Design the removable panel that closes a rover's tail and carries what the user plugs in, turns or pulls. Seen from outside, measure right and up from the opening's centre.

The opening is 430 x 152 mm in a flat steel face. That face is 478 mm wide; it bends away 105 mm below the centre and meets the deck 101 mm above it. Foam seals the joint.

Fittings, by thread and head: charging socket M32, 46 mm; payload socket M25, 36 mm; vent M12, 18 mm; brake release M22, 34 mm; battery isolator M22, 48 mm. The isolator's shaft comes out at -114, +30. Both handles are 56 mm long and turn. The release is pulled by hand.

It must meet IP65 and come off for service. Forty a year.

The face leaves room for a plate 476 x 204 mm, which overlaps the opening by at least 23 mm all round. That is enough for a foam seal with the screws in it.

I use 3 mm aluminium 5052, laser cut flat and powder coated. It doesn't rust at the holes, and is stiff enough for a hand's pull across a 152 mm opening.

Ten 4.5 mm holes take M4 screws: three along the top, three along the bottom and two at each side. They are at most 169 mm apart within a row, so the foam stays pressed.

The isolator's place is fixed, and the others go round it. The charging socket sits at -160, -36 and the payload socket at +160, -36, far apart so that plugs and cables don't cross. The release sits at 0, +55, where its turning handle stays 18 mm below the deck. The vent is at -165, +55. Each hole is 0.3 mm larger than its thread.

The part in FreeCAD (millimetres):

```python
"""Rear panel."""

import FreeCAD as App
import Part
from FreeCAD import Vector

SHEET = 3
PASS = {3: 3.4, 4: 4.5, 5: 5.5, 6: 6.6, 8: 9, 12: 13.5, 16: 17.5}  # clearance holes


def grid(x, y):
    return [(i * x, j * y) for i in (1, -1) for j in (1, -1)]


CHEEK_KNEE = 331
END_Z = 436
PANEL_Y, PANEL_TOP, PANEL_EDGE = 238, 535, 8
PANEL_HOLES = [*[(y, z - END_Z) for y in (-169, 0, 169) for z in (346.5, 526)], *grid(PANEL_Y - PANEL_EDGE, 41)]
SWITCH_PITCH = 76
SWITCH_ROW = 18
SWITCH_SPOTS = [(k * SWITCH_PITCH, SWITCH_ROW) for k in (-1.5, -0.5, 0.5, 1.5)]  # isolator, fuse, two contactors
CAN_Y = 12
REAR_FITTINGS = {  # place, thread, and the head's diameter and height
    "charge": (-160, -36, 32, 46, 22), "payload": (160, -36, 25, 36, 18), "vent": (-165, 55, 12, 18, 7),
    "isolator": (SWITCH_SPOTS[0][0], SWITCH_ROW + CAN_Y, 22, 48, 8), "release": (0, 55, 22, 34, 8)}


def circles(spots, d):
    """Cylinders through the sheet, one at each spot."""
    return [Part.makeCylinder(d / 2, SHEET + 2, Vector(x, y, -1)) for x, y in spots]


panel = Part.makeBox(2 * PANEL_Y, PANEL_TOP - CHEEK_KNEE, SHEET, Vector(-PANEL_Y, CHEEK_KNEE - END_Z, 0))
panel = panel.makeFillet(3, [e for e in panel.Edges if e.BoundBox.ZLength > SHEET / 2])

holes = circles(PANEL_HOLES, PASS[4])
for u, v, d, *_ in REAR_FITTINGS.values():
    holes += circles([(u, v)], d + 0.3)

result = panel.cut(holes)
Part.show(result)
```
